Something has to keep a servo's lead screw from pulling out of its ball bearing. The screw's shoulder bears on one side of the inner ring; this part holds the other side.

Take the bearing's outer face as datum, outward positive. The inner ring is 1.6 mm outside, and the outer ring, which stands still, begins at 2.4 mm. A fixed wall with a 2.0 mm hole covers the first 0.5 mm. The screw's end is plain ground steel, 0.99 mm across, and sticks out 2.5 mm; it should stay the outermost point.

The pull is 0.98 N and reverses with every stroke, at up to 19,500 rpm. The part goes on last, along the axis, with the screw's other end supported. There is no room for a tool from the side. Quantity: 100,000 a year.

A press fit needs no tool from the side and no feature on the screw. Brass C360 is soft enough to go over the steel without scoring it, and the piece turns complete in one holding on an automatic lathe.

The nose is 1.6 mm across, the same as the inner ring, so it passes the wall's 2.0 mm hole with 0.2 mm all round and cannot touch the outer ring. It is 0.6 mm long, which brings the thicker 1.9 mm body just outside the wall.

The bore is 0.95 mm, 0.04 mm tight, but only over the outer 0.8 mm, where the wall is 0.475 mm thick. The rest is relieved to 1.0 mm and slides on freely. That limits the press force, which I estimate at about 100 N and will test. The total length of 1.8 mm leaves 0.7 mm of screw showing.

The model, in FreeCAD:

```python
"""Collar. The nose, at z = 0, holds the bearing's inner ring against the screw's shoulder. The bore is relieved there, and grips only in the
thick end, which keeps the press to about 100 N."""

import FreeCAD as App
import Part
from FreeCAD import Vector

LEAD_IN = 0.1
COLLAR_D, COLLAR_L, COLLAR_CHAMFER = 1.9, 1.2, 0.15
COLLAR_NOSE_D, COLLAR_NOSE_L, COLLAR_BORE, COLLAR_RELIEF_D, COLLAR_GRIP = 1.6, 0.6, 0.95, 1.0, 0.8

length = COLLAR_NOSE_L + COLLAR_L

collar = Part.makeCylinder(COLLAR_NOSE_D / 2, COLLAR_NOSE_L)
collar = collar.fuse(Part.makeCylinder(COLLAR_D / 2, COLLAR_L, Vector(0, 0, COLLAR_NOSE_L))).removeSplitter()
top_edges = [e for e in collar.Edges if abs(e.CenterOfMass.z - length) < 1e-4]
collar = collar.makeChamfer(COLLAR_CHAMFER, top_edges)
collar = collar.cut(Part.makeCylinder(COLLAR_BORE / 2, length))
collar = collar.cut(Part.makeCylinder(COLLAR_RELIEF_D / 2, length - COLLAR_GRIP))
mouth_edges = [e for e in collar.Edges
               if abs(e.CenterOfMass.z) < 1e-4 and abs(e.Curve.Radius - COLLAR_RELIEF_D / 2) < 1e-4]
collar = collar.makeChamfer(LEAD_IN, mouth_edges)

result = collar
Part.show(result)
```
